The fixed end of a valve's steel bellows needs a carrier that hangs under an aluminium lid and separates air from high vacuum. Measure down from the lid's underside. The lid has a 159.9 mm spigot 3 mm long, and eight M8 screws on 186 mm reaching 10 mm down; they pull with 12.9 kN in total. A sleeve with a rim 159.6 mm across and 4 mm thick must hang freely below the spigot, its 152 mm body passing down the bellows. The bellows, 200 mm outside and 154 mm inside, starts at 23 mm. Around the carrier is a steel flange: a 308 mm recess 5.2 mm deep, then a 286 mm bore, with a 292 x 4 mm O-ring whose groove floor is at 8 mm. Output is 120 a year; bake at 100 °C.

Three diameters share the work. A 307.8 mm rim, 5 mm thick, centres in the flange and presses the O-ring into 3 mm of height, a 25% squeeze. It stays 0.2 mm off the recess floor, so the lid can seat. Below it, a 284 mm body clears the bore by 1 mm all round. A 200 mm boss reaches down to the bellows at 23 mm.

The boss ends in a lip 1.2 mm thick with a 3 mm groove behind it, for an edge weld that heats little metal. That calls for stainless steel, so I turn the plate from 304.

On the air side, a 160 mm recess 7.4 mm deep takes the spigot and the sleeve's rim with 0.4 mm of play. The 154 mm bore leaves a 3 mm ledge for the rim.

The M8 threads are blind: 12.5 mm tapped, 15 mm drilled, with 3.8 mm of metal left to the nearest corner of the weld groove, which lies in vacuum.

The part in CadQuery (millimetres):

```python
"""Bellows plate. Z = 0 is its bellows end and Z points up; the lid's underside is at Z = 23."""

import cadquery as cq

EDGE = 0.5
RIM_EDGE = 1  # chamfer on the rims of flanges
TOP_RECESS_D = 308
PLATE_PLAY = 0.2
BELLOWS_D, BELLOWS_BORE = 200, 154
SLEEVE_RIM_T = 4
SLEEVE_PLAY = 0.4
LIP_T, LIP_GROOVE_W, LIP_GROOVE_D = 1.2, 3, 194  # weld lips for the bellows
PLATE_D, PLATE_RIM_T, PLATE_T, PLATE_H = 284, 5, 18, 23
PLATE_RECESS_D = 160  # takes the sleeve's rim and the bonnet's spigot
PLATE_TAP, PLATE_DRILL = 12.5, 15  # blind from the air side
BONNET_SPIGOT_H = 3  # centres the bellows plate
BASE_SCREWS, BASE_PCD = 8, 186  # M8 screws, down through the lid into this plate
M8 = 8
M8_CORE = 6.8
PLATE_RECESS = BONNET_SPIGOT_H + SLEEVE_PLAY + SLEEVE_RIM_T


def flange(diameter, thickness):
    """A disc below the plate's top face, with its lower rim chamfered."""
    return (
        cq.Workplane("XY", origin=(0, 0, PLATE_H - thickness))
        .circle(diameter / 2)
        .extrude(thickness)
        .faces("<Z")
        .edges()
        .chamfer(RIM_EDGE)
    )


rim = TOP_RECESS_D - PLATE_PLAY
lip_groove = (
    cq.Workplane("XY", origin=(0, 0, LIP_T))
    .circle(BELLOWS_D / 2)
    .circle(LIP_GROOVE_D / 2)
    .extrude(LIP_GROOVE_W)
)

plate = (
    cq.Workplane("XY")
    .circle(BELLOWS_D / 2)
    .extrude(PLATE_H)
    .union(flange(PLATE_D, PLATE_T))
    .union(flange(rim, PLATE_RIM_T))
    .cut(lip_groove)
    .faces(">Z")
    .workplane(origin=(0, 0, PLATE_H))
    .cboreHole(BELLOWS_BORE, PLATE_RECESS_D, PLATE_RECESS)
    .faces(">Z")
    .edges()
    .chamfer(EDGE)
)
plate = (
    plate.faces(">Z")
    .workplane(origin=(0, 0, PLATE_H))
    .polarArray(BASE_PCD / 2, 0, 360, BASE_SCREWS)
    .hole(M8, PLATE_TAP)
    .faces(">Z")
    .workplane(origin=(0, 0, PLATE_H))
    .polarArray(BASE_PCD / 2, 0, 360, BASE_SCREWS)
    .hole(M8_CORE, PLATE_DRILL)
)

result = plate
```
